- It takes the liquid from a spray tank's outlet to two opposite sides: one for the pump's hose, one for draining.
- Datum: end face of the outlet funnel; z away from the tank. The funnel is polypropylene, 29 mm across there, with a 25 mm bore, 2.5 mm deep, to join to permanently.
- A ring nut with a 42 mm opening is already on the funnel. Tightened, its top is at z = -10, and it must back off by 9.8 mm to release the outlet.
- Hose elbow and drain plug both have M12 × 1.5 threads, 12 mm long. The plug's head is 17 mm across.
- Flow 5 litres a minute, pressure about 0.1 bar.
- Pesticide and fertiliser. 1,000 a year.

The funnel is polypropylene, so the tee is too: the two can be welded, and PP stands the chemicals. It is injection moulded, with side cores for the waterways, and the threads are tapped afterwards.

A spigot 24.8 mm across centres it in the funnel's bore, and a 29 mm shoulder meets the end face for the weld. The stem is hollow, with a wall of about 3.7 mm.

The ports lie on one line, 66 mm from end to end, and can't pass the nut. Their axis is therefore at z = 10.5, so the 19 mm barrels start 1 mm above the funnel's end. The nut's top comes to z = -0.2 when it lets go, and just clears them.

Each port is threaded 15 mm deep for the 12 mm fittings, with 3.5 mm of wall round the thread. Behind it a 10.5 mm bore carries 5 litres a minute at about 1 m/s, which costs the pump little suction.

The model, in build123d:

```python
"""Outlet tee. Here z counts from the tank's wall: the funnel's end face, the brief's datum, is at z = 33.5 (FUNNEL_END)."""

from math import radians, tan
from build123d import *

OUTLET_H = 17
TEE_AXIS = 44
PORT_D = 19
PORT_L = 33
PORT_THREAD, PORT_PITCH, PORT_TAPPED = 12, 1.5, 15             # M12 x 1.5 ports
SIDES = (-1, 1)


def facing(point, direction):
    """A place at the point whose z runs along the direction."""
    return Plane(point, z_dir=direction).location


def outline(points, radius=0, plane=Plane.XY):
    """A polygon with rounded corners."""
    with BuildSketch(plane) as sketch:
        with BuildLine():
            Polyline(*[tuple(p)[:2] for p in points], close=True)
        make_face()
        if radius:
            fillet(sketch.vertices(), radius)
    face = sketch.sketch.face()
    return face if face.normal_at().dot(plane.z_dir) > 0 else -face


def half_section(points):
    """(radius, z) corners of a round piece."""
    return outline(points, plane=Plane.XZ)


def cone(d, z0, z1, draft):
    """A drafted round boss or core pin: d across at z0, narrowing toward z1."""
    with BuildPart() as part:
        revolve(half_section([(0, z0), (d / 2, z0), (d / 2 - abs(z1 - z0) * tan(radians(draft)), z1), (0, z1)]), Axis.Z)
    return part.part


FUNNEL_END, FUNNEL_MOUTH = OUTLET_H + 16.5, 25
PORTS = [facing((0, side * PORT_L, TEE_AXIS), (0, side, 0)) for side in SIDES]


def tee_cores():
    """The tee's waterway: its stem, and the bore of each port."""
    return [cone(21.6, FUNNEL_END - 2.5, TEE_AXIS + 6.5, 1)] + [port * cone(PORT_THREAD - PORT_PITCH - 0.1, 0, 5 - PORT_L, 0.55) for port in PORTS]


def outlet_tee_moulding():
    z, spigot = FUNNEL_END, FUNNEL_MOUTH / 2 - 0.1
    with BuildPart() as part:
        revolve(half_section([(0, z - 2.5), (spigot, z - 2.5), (spigot, z), (14.5, z), (14, TEE_AXIS + 8), (12, TEE_AXIS + 9.7), (0, TEE_AXIS + 10)]), Axis.Z)
        with Locations(facing((0, 0, TEE_AXIS), (0, 1, 0))):
            Cylinder(PORT_D / 2, 2 * PORT_L)
        add(tee_cores(), mode=Mode.SUBTRACT)
    return part.part


with BuildPart() as part:
    add(outlet_tee_moulding())
    with Locations(*PORTS):
        CounterBoreHole((PORT_THREAD - PORT_PITCH) / 2, PORT_THREAD / 2, PORT_TAPPED, PORT_L - 5)

result = part.part
```
